Two white LEDs on a board at y -45 shine forward through the nose of a small drone, and this part covers them and completes the nose's surface (x from the centreline, y aft, z up). It fills a window in the lower shell's 1 mm wall, 24.3 mm wide and from z 31.7 up to z 35, where the upper shell closes it. There the nose's outline runs from (±15.8, -49.9) to (0, -51.5) under a 70 mm radius, and it falls back 1.4 mm by z 31. The two posts that hold the board stand behind the window's ends, from x ±12.4 outward, with their fronts at y -46.6. It sees light knocks and must not drop out, nor need a fastening step of its own; 200,000 are needed a year.

With the window open at the top until the upper shell goes on, the lens can drop in and be trapped. It needs no screw or glue. I mould it in clear polycarbonate, which takes knocks better than acrylic, in a polished two-plate mould.

The front follows the nose's surface and is 24 mm wide, which leaves 0.15 mm a side in the window. In height it is 3.2 mm in the window's 3.3 mm, with its top at z 34.9. Without that 0.1 mm of play, one moulded slightly tall would hold the shells apart at the nose. Behind the shell's wall, a flange reaches 1.6 mm past each side, set 0.15 mm clear of the wall, so the lens can't fall out forward. A knock can push it in by only about 0.4 mm before the flange's ends meet the board's posts.

The back is cut nearly upright while the front slopes. On the centreline the lens is therefore about 3.2 mm thick at the top and 2 mm at the bottom. That still leaves some 3 mm to the board for the LEDs.

The model, in FreeCAD:

```python
"""Nose lens."""

import math
import FreeCAD as App
import Part
from FreeCAD import Vector

WALL = 1.0
DRAFT = 1.0
FRONT_LEVEL = 35.5
CAMERA_Y = -33
SLOT_FLOOR = -6.3
SEAM = 35
SHELL_DRAFT = 2
PLAN = [(0, -52.4, 70), (15.8, -49.9, 2), (25, -41.8, 2), (29, -11.5, 1.5), (19.6, 4.3, 2), (17.9, 52, 10), (15.4, 60, 6), (15.1, 66, 1)]
TRAY_UNDER, TRAY_BAND, TRAY_CHAMFER, CHIN = FRONT_LEVEL + SLOT_FLOOR - WALL, 31, 3.5, 1.3
LENS_HALF, LENS_UNDER, LENS_T, LENS_FLANGE = 12, 31.7, 3.2, 1.6
LENS_TOP = SEAM - 0.1  # play under the upper shell, so that a tall lens doesn't hold the shells apart


def slope(angle):
    return math.tan(math.radians(angle))


def mirrored(corners):
    return [(-x, *rest) for x, *rest in corners]


def both_sides(half):
    """A whole plan, or a whole pattern, from its right half."""
    return [*half, *mirrored([c for c in half if c[0]])[::-1]]


def oblong(x0, x1, y0, y1, r=0):
    return [(x0, y0, r), (x1, y0, r), (x1, y1, r), (x0, y1, r)]


def outline(corners, z, inset=0):
    """A level wire through corners (x, y, radius), drawn in by inset."""
    points = [Vector(x, y, z) for x, y, _ in corners]
    way = math.copysign(1, sum(a.cross(b).z for a, b in zip(points, points[1:] + points[:1])))
    bends = []
    for a, b, c, (_, _, r) in zip(points[-1:] + points[:-1], points, points[1:] + points[:1], corners):
        u, v = (b - a).normalize(), (c - b).normalize()
        turn = way * math.atan2(u.cross(v).z, u.dot(v))
        corner = b + Vector(0, 0, way).cross(u + v) * (inset / (1 + u.dot(v)))
        lead = max(r - math.copysign(inset, turn * inset) if inset else r, 0.2) * math.tan(abs(turn) / 2) if r else 0
        start, end = corner - u * lead, corner + v * lead
        # the arc's middle lies between its chord and the corner
        k = math.cos(turn / 2)
        middle = ((start + end) * 0.5 + corner * k) * (1 / (1 + k))
        bends.append((start, middle, end))
    edges = []
    for (start, middle, end), (following, _, _) in zip(bends, bends[1:] + bends[:1]):
        if (end - start).Length > 1e-6:
            edges.append(Part.Arc(start, middle, end).toShape())
        edges.append(Part.makeLine(end, following))
    return Part.Wire(edges)


def drafted(corners, z0, z1, inset=0, draft=DRAFT):
    """Extrudes a plan from z0 to z1, narrowing by the draft."""
    return Part.makeLoft([outline(corners, z0, inset), outline(corners, z1, inset + abs(z1 - z0) * slope(draft))], True, True)


def tray(inset=0):
    # the wide part of the lower shell, whose chin falls back under the nose
    plan, band = both_sides(PLAN), (SEAM - TRAY_BAND) * slope(SHELL_DRAFT)
    chin = [(x, y + CHIN * (y < CAMERA_Y), r) for x, y, r in plan]
    return Part.makeLoft([
        outline(plan, SEAM, inset),
        outline(chin, TRAY_BAND + inset / 3, band + inset),
        outline(chin, TRAY_UNDER + inset, TRAY_CHAMFER + 0.4 * inset),
    ], True, True)


# trapped in the window between the shells by its two flanges
face, behind = tray(), tray(WALL + 0.15)
flanges = behind.common(drafted(oblong(-LENS_HALF - LENS_FLANGE, LENS_HALF + LENS_FLANGE, -56, -44), LENS_TOP, LENS_UNDER))
part = face.common(drafted(oblong(-LENS_HALF, LENS_HALF, -56, -44), LENS_TOP, LENS_UNDER))
part = part.fuse(flanges).removeSplitter()
part = part.cut(drafted(both_sides(PLAN), LENS_UNDER, SEAM, LENS_T)).removeSplitter()

result = part
Part.show(result)
```
